Design the chassis wall on the right-hand side of a driverless pallet stacker, looking along its forks. It ties the cross walls together, carries one post of the sensor gantry and is the truck's outer skin there.

Datum: the bulkhead's front face (x, rearward) and the floor (z).
- Base plate: top at z 64.
- Bulkhead: x 0 to 6. Partition: x 237 to 243.
- Caster shelf: z 189 to 202, back to x 517.
- Mast stay at z 740, bringing in 8.3 kN forward.
- Gantry post: x 307 to 383, four M8 bolts at x 323 and 367, z 610 and 850. The gantry weighs about 75 kg.
- Rear skirt: two M6 screws at x 414 and 442, z 90. Its corner starts at x 560 and is 273 high.
- Post and skirt both stand 1.9 mm inboard of this wall, and shims fill the gap.
- Plastic cover: front edge at x 385, 9 mm inboard, from z 232 up.
- Lid: top at z 840 in front, rising 7° rearward.

An M6 earthing point is needed low down. Indoor use, knocks from pallets. 300 a year.

One flat plate can do all of this, so it is laser-cut from 7.94 mm S235 and welded to the base plate, both cross walls, the caster shelf and the mast stay. The thickness stands up to knocks and gives the M6 earthing thread, at x 82 and z 88, a full diameter of engagement.

The outline follows the neighbours. The bottom edge stands on the base plate at z 64. The top edge rises at 7°, flush with the lid, from 840 to 888. The upper part ends at x 394, so it overlaps the cover's front edge by 9 mm and hides it.

At the bottom a tail runs on to x 551, 9 mm short of the skirt's corner, and shields the caster. Its top falls to 273 there, level with the skirt. The inner corner between tail and upper part has a 50 mm radius; the two top corners have 10.

The post's holes are 9 mm and the skirt's 6.6, clearance sizes, because the screws pass through the wall and the shims to nuts behind.

CAD program (build123d, mm):

```python
"""Far side plate, the right-hand one, drawn flat: x runs rearward and the bulkhead's front face is at x = 98.4 (FRONT), y is the height above the floor, and the outer face lies on z = 0."""

import math
from build123d import *

SIDES = (-1, 1)
T2 = 1.9
T8 = 7.94
T19 = 19.05
CLEAR = {4: 4.5, 5: 5.5, 6: 6.6, 8: 9, 10: 11, 12: 13.5, 16: 17.5}
MAST_DEPTH = 4.75 * IN
MAST_X = MAST_DEPTH / 2
PAD_DEPTH = 1.5 * IN
BASE_Z = 45
FLOOR = BASE_Z + T19
HALF_WIDTH = 455
INSIDE = HALF_WIDTH - T8
SHIMMED = INSIDE - T2
FRONT = MAST_X + PAD_DEPTH
REAR = 720
SIDE_TOP, SIDE_SLOPE, SIDE_END, SIDE_SWEEP = 840, 7, 492, 302
SKIRT_Y = 318
SKIRT_ANGLE = 26
SKIRT_CORNER_TOP = 273
CORNER_LENGTH = (SHIMMED - SKIRT_Y) / math.cos(math.radians(SKIRT_ANGLE))
CORNER_X = REAR - CORNER_LENGTH * math.sin(math.radians(SKIRT_ANGLE))
SKIRT_SCREW_Z, SKIRT_SIDE_X = (90, 185), (512, 540)
EARTH_SCREW = (180, 88)
POST_DEPTH = 3 * IN
POST_FRONT = 405
POST_X = POST_FRONT + POST_DEPTH / 2
POST_BOLT_X, POST_BOLT_Z = 22, (610, 850)
POST_HOLES = [(s * POST_BOLT_X, z) for s in SIDES for z in POST_BOLT_Z]


def holes(d, points):
    """Round holes in the open sketch."""
    with Locations(*points):
        Circle(d / 2, mode=Mode.SUBTRACT)


def tan(angle):
    return math.tan(math.radians(angle))


def side_outline():
    top = lambda x: SIDE_TOP + (x - FRONT - 2) * tan(SIDE_SLOPE)
    end = CORNER_X - 9
    with BuildSketch() as side:
        Polygon((FRONT, FLOOR), (end, FLOOR), (end, SKIRT_CORNER_TOP), (SIDE_END, SIDE_SWEEP), (SIDE_END, top(SIDE_END)), (FRONT, top(FRONT)), align=None)
        fillet(side.vertices().sort_by_distance((SIDE_END, SIDE_SWEEP))[0], 50)
        fillet(side.vertices().sort_by(Axis.Y)[-2:], 10)
        holes(CLEAR[8], [(POST_X + x, z) for x, z in POST_HOLES])
        holes(CLEAR[6], [(x, SKIRT_SCREW_Z[0]) for x in SKIRT_SIDE_X])
        holes(6, [EARTH_SCREW])
    return side.sketch


with BuildPart() as plate:
    extrude(side_outline(), T8)

result = plate.part
```
